A robot's lifting arm needs a solid end stop at both ends of its swing. Put it on an existing fixed axle, 5.95 mm in diameter, that lies parallel to the arm's pivot and 38 mm from it.

The arm's root is a disc of 18 mm radius with two horns. Their round noses have a 3 mm radius, centred 25 mm from the pivot. The horns' angles will be set to suit your diameter.

Along the axle, from the side plate's inner face: the arm occupies 3.5 to 6.5 mm; a bush flange, 12 mm across, turns from 5.5 to 6.5 mm, and your part must keep it from drifting toward the plate; pinion teeth, 19 mm across, begin at 6.5 mm. The drive's clutch lets up to 7 N m press the arm into the stop. One a year.

The diameter decides how squarely the horns strike. With a 20 mm collar, a horn's nose would meet it on the line between the two axes, where the force has no lever about the pivot. At 26 mm the lever is about 17.8 mm, so 7 N m gives 7,000 / 17.8 = 390 N. The rim still clears the arm's root disc by 7 mm. That force on a narrow rim calls for 7075 aluminium, turned from bar.

The rim is 3.1 mm wide and ends at 6.1 mm, 0.4 mm short of the pinion. To reach that far it must pass over the bush flange, so its face has a recess 13 mm across and 0.7 mm deep. The rim then covers 2.6 mm of the arm's thickness, and the recess floor keeps the flange in place with 0.1 mm of play.

A 10 mm neck, 3 mm long, spaces the rim from the plate. The 6 mm bore is loose on the axle, so the collar can turn and spread the marks.

The model, in CadQuery:

```python
"""Stop collar."""

import cadquery as cq

EDGE = 0.3  # lead-in on turned ends
SHEET = 1.5
FLAT_BAR = 3
AXLE_D = 6
BUSH_6_THICKNESS = 1
HEAD_OUT = 24
HEAD_IN = HEAD_OUT - SHEET
LINK_Y = -19
SECTOR_Y = LINK_Y + FLAT_BAR
THIRD_Y = SECTOR_Y
BUSH_ROOM = BUSH_6_THICKNESS + 0.1  # from the pinion's face to the recess floor: the bush's flange and its play
COLLAR_D, COLLAR_W, COLLAR_RECESS = 26, 3.1, (13, 0.7)  # it reaches over the bush's flange into the arm's plane
COLLAR_Y = THIRD_Y - BUSH_ROOM + COLLAR_RECESS[1]
STOP_COLLAR = [(10, HEAD_IN + COLLAR_Y - COLLAR_W), (COLLAR_D, COLLAR_W)]

(hub_d, hub_length), (rim_d, rim_length) = STOP_COLLAR

collar = (
    cq.Workplane("XY")
    .circle(hub_d / 2)
    .extrude(hub_length)
    .faces("<Z")
    .chamfer(EDGE)
    .faces(">Z")
    .workplane()
    .circle(rim_d / 2)
    .extrude(rim_length)
    .faces(">Z")
    .chamfer(EDGE)
    .faces(">Z")
    .workplane()
    .cboreHole(AXLE_D, *COLLAR_RECESS)
    .faces(">Z")
    .edges(cq.selectors.RadiusNthSelector(0))
    .chamfer(EDGE)
)

result = collar
```
